It carries the stirrer's shaft through the lid of a culture vessel, and a lift-off motor sits on it. Heights are from the lid's top.

- Lid: 18 mm thick, port M24 × 1 tapped 13 mm deep, floor 16 mm down with an 18.5 mm hole. O-ring 17.5 × 2 mm.
- Shaft 7 mm, on two 19 × 6 mm bearings with a 24 mm spacer between; below them a 16 × 7 mm pressure seal.
- Motor sleeve: 26 mm bore, resting at 22 mm. Its 3.4 mm notch takes a 3 mm pin at 32 mm. Peak torque 0.28 N m. It must lift off by hand without jamming.
- A coupling brim turns at 44 mm.
- Plugs 12 mm high stand 32 mm from the axis.
- A leaking seal must show, and not flood the bearings.
- 0.5 bar, steam at 121 °C.
- 200 a year.

Seal, bearings and motor must share one axis, so I turn the housing from a single piece of 316L. The seal sits from −7 to 0 mm and the bearings from 4 to 40 mm; one snap ring holds the seal and another the bearings. A 14 mm throat opens the seal to rinsing. Between seal and lower bearing, a 2.5 mm weep hole drains the space and shows a leak.

A shoulder 32 mm across carries the motor at 22 mm. The nose is 25.9 mm across and ends at 43.5 mm, under the brim. Its cone finds the sleeve. Under a 2 mm land it is relieved to 25.3 mm, so a tilted sleeve cannot wedge.

The pin's hole is blind, with 0.85 mm left to the bearing bore. At about 15 mm radius the pin takes 19 N. Flats 27 mm apart start at 13 mm, above the plugs, for a spanner.

The part in OpenSCAD (millimetres):

```openscad
// Bearing housing.

$fn = 96;
eps = 0.01;

LID_T = 18;
SQUEEZED = 0.8;  // the O-ring lies on the port's floor, squeezed to this share of its cord
PORT_LEAD = [0.5, 1.4];
M24_D = 24;
M24_PITCH = 1;
M24_TUBE = 18;
M24_CORD = 2;
M24_RELIEF = 2;
M24_LENGTH = 10;
M24_DEPTH = 16;
HOUSING_D = 32;
HOUSING_H = 22;
HOUSING_FLATS = [27, 9];  // the flats stand above the plugs
NOSE_D = 25.9;
NOSE_H = 43.5;
NOSE_CONE = [21.5, 2.5];
NOSE_RELIEF = [25.3, 34, 39];  // on the short land above the relief a tilted motor can't wedge
BEARING_D = 19;  // 607, sealed, with a grease that bears steam
BEARING_W = 6;
BEARING_Z = [4, 34];
SEAL_D = 16;
SEAL_W = 7;
SEAL_Z = -7;
THROAT_D = 14;  // the wide throat lets the seal be rinsed, and pushed out
WEEP_D = 2.5;  // drains the room over the seal, and shows when that leaks
WEEP_Z = 1.75;
CIRCLIP_W = 1.1;
CIRCLIP_DEPTH = 0.3;
CIRCLIPS = [[SEAL_D, SEAL_Z + SEAL_W + 0.2], [BEARING_D, BEARING_Z[1] + BEARING_W]];  // bore, height
PIN_D = 3;
PIN_Z = 32;
PIN_FLOOR = 10.35;

// Round piece inside a profile, as [radius, height], that runs from one end to the other.
module solid(profile) {
    rotate_extrude()
        polygon(concat([[0, profile[0][1]]], profile, [[0, profile[len(profile) - 1][1]]]));
}

// What two flats, facing +x and -x, take away below top.
module flats(width, height, top) {
    translate([0, 0, top - height])
        linear_extrude(height + eps)
            difference() {
                square([width + 30, 40], center = true);
                square([width, 40 + 2 * eps], center = true);
            }
}

module ring(outer, inner, height, z = 0) {
    translate([0, 0, z])
        difference() {
            cylinder(d = outer, h = height);
            translate([0, 0, -eps])
                cylinder(d = inner, h = height + 2 * eps);
        }
}

root = M24_D / 2 - 0.65 * M24_PITCH - 0.05;
nose = SQUEEZED * M24_CORD - M24_DEPTH;
stem = M24_TUBE / 2;

// Profile of what screws into a port: a coned spigot that carries the O-ring, a nose that squeezes it, the thread and its relief.
FOOT = [
    [stem - PORT_LEAD[0], -LID_T],
    [stem, PORT_LEAD[1] - LID_T],
    [stem, nose],
    [root, nose],
    [root, -M24_LENGTH],
    [M24_D / 2, M24_D / 2 - root - M24_LENGTH],
    [M24_D / 2, -M24_RELIEF],
    [root, -M24_RELIEF],
    [root, 0]
];

HOUSING_PROFILE = [
    [HOUSING_D / 2, 0],
    [HOUSING_D / 2, HOUSING_H - 0.3],
    [HOUSING_D / 2 - 0.3, HOUSING_H],
    [NOSE_D / 2, HOUSING_H],
    [NOSE_D / 2, NOSE_H - NOSE_CONE[1]],
    [NOSE_CONE[0] / 2, NOSE_H]
];
HOUSING_BORE = [
    [SEAL_D / 2, SEAL_Z],
    [SEAL_D / 2, BEARING_Z[0] - 1],
    [SEAL_D / 2 + 0.4, BEARING_Z[0]],
    [BEARING_D / 2, BEARING_Z[0]],
    [BEARING_D / 2, NOSE_H - 0.5],
    [BEARING_D / 2 + 0.5, NOSE_H],
    [BEARING_D / 2 + 0.5, NOSE_H + eps]
];

difference() {
    solid(concat(FOOT, HOUSING_PROFILE));
    solid(HOUSING_BORE);
    translate([0, 0, -LID_T - 1])
        cylinder(d = THROAT_D, h = LID_T + NOSE_H + 2);
    for (c = CIRCLIPS)
        translate([0, 0, c[1]])
            cylinder(r = c[0] / 2 + CIRCLIP_DEPTH, h = CIRCLIP_W);
    ring(NOSE_D + 1, NOSE_RELIEF[0], NOSE_RELIEF[2] - NOSE_RELIEF[1], NOSE_RELIEF[1]);
    flats(HOUSING_FLATS[0], HOUSING_FLATS[1], HOUSING_H);
    for (h = [[PIN_D, PIN_FLOOR, PIN_Z], [WEEP_D, 0, WEEP_Z]])
        translate([h[1], 0, h[2]])
            rotate([0, 90, 0])
                cylinder(d = h[0], h = HOUSING_D);
}
```
